- Closes a sawn profile end on a driving simulator, so that nobody is scratched by its edges.
- The profile's end is 80 x 40 mm with 3 mm corner radii.
- Datum: the middle of that end face. Two round core holes, 6.8 mm across, lie 20 mm either side of it on the long centreline.
- In some profiles a cross hole breaks into each core 15.5 mm behind the face.
- No load but knocks from shoes and hands, and the shaking of the ride. It must go on by hand or with a light mallet, and stay on.
- 2,100 a year.

At 2,100 a year a small open-and-shut mould is reasonable, and PP is tough enough for knocks. The face is 79.6 x 39.6 mm at its base, 0.2 mm inside the profile all round, so the cap's own edge doesn't stand out to catch. The profile's sawn rim stays bare by that 0.2 mm, so it must be deburred before the cap goes on. It is 3 mm thick, with drafted sides and a 1 mm radius round the front.

Two pins, 8 mm long, enter the core holes and end well before the cross hole. Each pin is 6.4 mm at the root, loose in the hole. Four small ribs reach 7.4 mm and are crushed by 0.6 mm across the diameter. Ribs take up the hole's tolerance with less force than a full round press fit. They grip over 4 mm and then taper to a lead-in.

The pins are hollow, with a wall of 1.5 mm at the root, half the face's thickness, to limit sink marks on the visible side.

CAD program (CadQuery, mm):

```python
"""End cap."""

import cadquery as cq

CELL, SMALL_CELL = 40, 20
SYSTEM = {
    CELL: ([(4.1, 0), (4.1, 4.5), (6.9, 4.5), (6.9, 2), (10.25, 2), (10.25, 7.75), (5.8, 12.2)], 2, 6.8, 3, 6),
    SMALL_CELL: ([(3.1, 0), (3.1, 1.8), (5.5, 1.8), (5.5, 3.4), (2.9, 6)], 1.5, 4.2, 1.5, 0),
}
CAP_T, CAP_PIN_D, CAP_PIN_BORE, CAP_PIN_L = 3, 6.4, 3.4, 8  # end cap
CAP_RIBS_D, CAP_RIB, CAP_GRIP = 7.4, 1.4, 4  # crush ribs, 0.6 over the core hole
SLOTS = (-CELL / 2, CELL / 2)  # the two core holes, and so the pins, from the middle

outline = cq.Sketch().rect(2 * CELL - 0.4, CELL - 0.4).vertices().fillet(SYSTEM[CELL][3])
cap = (
    cq.Workplane("XY")
    .placeSketch(outline)
    .extrude(CAP_T, taper=3)
    .faces(">Z")
    .edges()
    .fillet(1)
)

pin = (
    cq.Workplane("XZ")
    .polyline([
        (CAP_PIN_BORE / 2 + 0.15, -CAP_PIN_L),
        (CAP_PIN_D / 2 - 0.2, -CAP_PIN_L),
        (CAP_PIN_D / 2, 0),
        (CAP_PIN_BORE / 2, 0),
    ])
    .close()
    .revolve(360, (0, 0, 0), (0, 1, 0))
)
rib = (
    cq.Workplane("XZ")
    .polyline([
        (0, 1 - CAP_PIN_L),
        (0.2, 1 - CAP_PIN_L),
        (CAP_RIB / 2 - 0.05, -CAP_GRIP),  # the lead-in
        (CAP_RIB / 2, 0),
        (0, 0),
    ])
    .close()
    .revolve(360, (0, 0, 0), (0, 1, 0))
)
ribs = cq.Workplane("XY").polarArray((CAP_RIBS_D - CAP_RIB) / 2, 45, 360, 4).eachpoint(rib.val())
pin = pin.union(ribs)

for x in SLOTS:
    cap = cap.union(pin.translate((x, 0, 0)))

result = cap
```
